One shaft carries a whole leg unit of a walking robot, and tilts it.

Positions along the shaft, from the middle of its gear wheel:
- Gear wheel: bore 12 mm with a 4 mm keyway, seat 17 mm long, centred at 0. It goes on from the negative end.
- Two bearings 12 × 24 × 6, outer ends at ±18.5 mm.
- Output hub: bore 12 mm with a 4 mm keyway, from 22.5 to 40 mm, drawn up by an M5 screw and washer in the shaft's end.
- Two loose steel rings, 15 mm across and 4 mm wide: one from -12.5 to -8.5 mm, between bearing and wheel, the other from 18.5 to 22.5 mm, between bearing and hub.
- At the negative end a 6 × 2.5 mm magnet faces an angle sensor and must stand mostly clear of steel.
- Keys are 4 × 4 × 14.
- Torque up to 12.5 N·m; a foot load of 61 N acts 176 mm from the wheel.
- Slow tilting, both ways.
- 8 a year.

The weakest section is the start of the hub's keyway, 23 mm out. The foot load bends it with 61 × 153 = 9.3 N·m. A 12 mm shaft with a keyway 2.5 mm deep has a section modulus of 132 mm³, so the bending stress is 71 MPa. With 12.5 N·m of torque it comes to about 100 MPa, which C45 carries without hardening.

I turn all seats in one chucking, so that the wheel and both bearings run true. The keyways and the magnet pocket follow.

A 15 mm collar, 4 mm wide, is the only shoulder. The wheel seats against one side and the outer bearing against the other. The wheel and the other bearing slide on from the negative end, so that end's bearing seat is a push fit which the wheel can pass.

The shaft stops at 39.5 mm, 0.5 mm short of the hub's face, so the washer clamps the hub and not the shaft. The magnet's pocket is 0.5 mm deep. It centres the magnet and leaves 2 mm of it standing free.

The part in CadQuery (millimetres):

```python
"""Pitch shaft."""

import math
import cadquery as cq

TRACK = 300
WHEEL_HUB_L = 17
SHAFT_D = 12
COLLAR_D = 15
RING_T = 4
KEY_W = 4
KEY_L = 14
KEY_DEPTH = 2.5
CASE_HALF = 18
LID_T = 2
LID_LIP = 1.5
DRIVE_HALF = CASE_HALF + LID_T
SEAT_Z = DRIVE_HALF - LID_LIP
CHAMFER = 0.4
SLIDE = 0.02  # clearance of sliding seats, off the shaft
JOURNAL = 0.004
HANGER_Z = 67
HANGER_T = 5
DRIVE_Z = 38
HUB_FACE = TRACK / 2 - HANGER_Z - HANGER_T - DRIVE_Z
HUB_KEY_Z, ANGLE_MAGNET, MAGNET_SINK = 30, (6, 2.5), 0.5  # the magnet stands clear of the steel


def stepped(steps, edge=CHAMFER):
    """Half section of a turned piece from (from z, to z, diameter) steps, its ends chamfered."""
    (z0, _, first), (_, z1, last) = steps[0], steps[-1]
    points = [(d / 2, z) for a, b, d in steps for z in (a, b)]
    points[:1] = [(first / 2 - edge, z0), (first / 2, z0 + edge)]
    points[-1:] = [(last / 2, z1 - edge), (last / 2 - edge, z1)]
    return points + [(0, z1), (0, z0)]


def turned(points):
    """Revolves a half section (r, z) about Z."""
    return cq.Workplane("XZ").polyline(points).close().revolve(360, (0, 0), (0, 1))


def blind_hole(z, d, depth):
    """A hole drilled down from z, with its point."""
    point = d / 2 / math.tan(math.radians(59))
    return turned([(0, z), (d / 2, z), (d / 2, z - depth), (0, z - depth - point)])


PITCH_SHAFT_END, END_SCREW_HOLE = HUB_FACE - 0.5, 14


def pitch_shaft_section():
    """The inner bearing's seat is a j5 push fit, since the wheel must pass it."""
    hub, shoulder = WHEEL_HUB_L / 2, WHEEL_HUB_L / 2 + RING_T
    return stepped([(-SEAT_Z, -shoulder, SHAFT_D), (-shoulder, hub, SHAFT_D - SLIDE), (hub, shoulder, COLLAR_D),
                    (shoulder, SEAT_Z, SHAFT_D + JOURNAL), (SEAT_Z, PITCH_SHAFT_END, SHAFT_D - SLIDE)])


key_seats = (
    cq.Workplane(cq.Plane(origin=(SHAFT_D / 2 - KEY_DEPTH, 0, 0), xDir=(0, 0, 1), normal=(1, 0, 0)))
    .pushPoints([(0, 0), (HUB_KEY_Z, 0)])
    .slot2D(KEY_L, KEY_W)
    .extrude(KEY_W)
)
magnet_seat = (
    cq.Workplane("XY", origin=(0, 0, -SEAT_Z))
    .circle(ANGLE_MAGNET[0] / 2 + 0.05)
    .extrude(MAGNET_SINK)
)

result = (
    turned(pitch_shaft_section())
    .cut(key_seats)
    .cut(blind_hole(PITCH_SHAFT_END, 5, END_SCREW_HOLE))
    .cut(magnet_seat)
)
```
